Each end of a motor's laminated stator needs a true face and register for the casting bolted to it. The stack is 100.8 mm long and the finished joint faces must stand 107 mm apart. Taking the shaft's axis as datum, the casting brings a 120 mm spigot, 2.5 mm high, a 4 mm dowel at 26 mm across and 59 mm up, and an octagonal outline, 135 mm across flats and 152 mm across chamfers. Four steel tubes on a 136 mm circle at 45° hold the stack together; their ends are 12 mm spigots, 2.5 mm long, to be welded to this piece. M8 bolts through the tubes clamp the joint. The yearly need is 4,000.

The plate is welded to steel tubes, so it is S235, cut by laser; 4,000 a year of a plain outline don't call for a press tool. The two joint faces leave 3.1 mm for each plate.

Welding warps a plate this thin. Face and 120 mm register are therefore machined only once the stack is welded, true to the stator's bore. The register goes right through, which also leaves the winding free.

The tubes' spigots stand in 12.1 mm holes. They end 0.6 mm below the finished face, and the bead lies in that step, clear of the joint. About 2 mm of steel remains on either side of each hole. The dowel's hole is 4.1 mm, since the spigot does the centring and the dowel only sets the angle. That is 0.05 mm of play to a side, and the plate can be welded on as far off centre in its 12.1 mm holes. So the laser cuts this hole to 3 mm only, and it is milled to size in the same setting as the register.

CAD program (CadQuery, mm):

```python
"""End plate. Its joint face, at z = PLATE, its register and its dowel hole are machined true to the stator's bore once the stack is welded."""

import math
import cadquery as cq

BODY_FLATS = 135
BODY_CORNERS = 152  # across the chamfers
BODY_EDGE = 2
STATOR_LENGTH = 107
SPIGOT = 120
RECESS_LEAD = 0.3
TIE_CIRCLE = 136
DOWEL_AT = (26, 59)
DOWEL_SLIP = 4.1
SHEET = 0.35
SHEETS = 288
STACK = SHEETS * SHEET
PLATE = (STATOR_LENGTH - STACK) / 2  # faced to this once it is welded on
TIE_SPIGOT_HOLE = 12.1


def body_corners():
    flat = BODY_FLATS / 2
    half = BODY_CORNERS / 2 * math.sqrt(2) - flat
    return [(flat, half), (half, flat), (-half, flat), (-flat, half), (-flat, -half), (-half, -flat), (half, -flat), (flat, -half)]


plate = (
    cq.Workplane("XY")
    .polyline(body_corners())
    .close()
    .extrude(PLATE)
    .edges("|Z")
    .fillet(BODY_EDGE)
    .faces(">Z")
    .workplane(origin=(0, 0, 0))
    .hole(SPIGOT)
    .faces(">Z")
    .edges(cq.selectors.RadiusNthSelector(-1))
    .chamfer(RECESS_LEAD)
    .faces(">Z")
    .workplane(origin=(0, 0, 0))
    .polarArray(TIE_CIRCLE / 2, 45, 360, 4)
    .hole(TIE_SPIGOT_HOLE)
    .faces(">Z")
    .workplane(origin=(0, 0, 0))
    .pushPoints([DOWEL_AT])
    .hole(DOWEL_SLIP)
)

result = plate
```
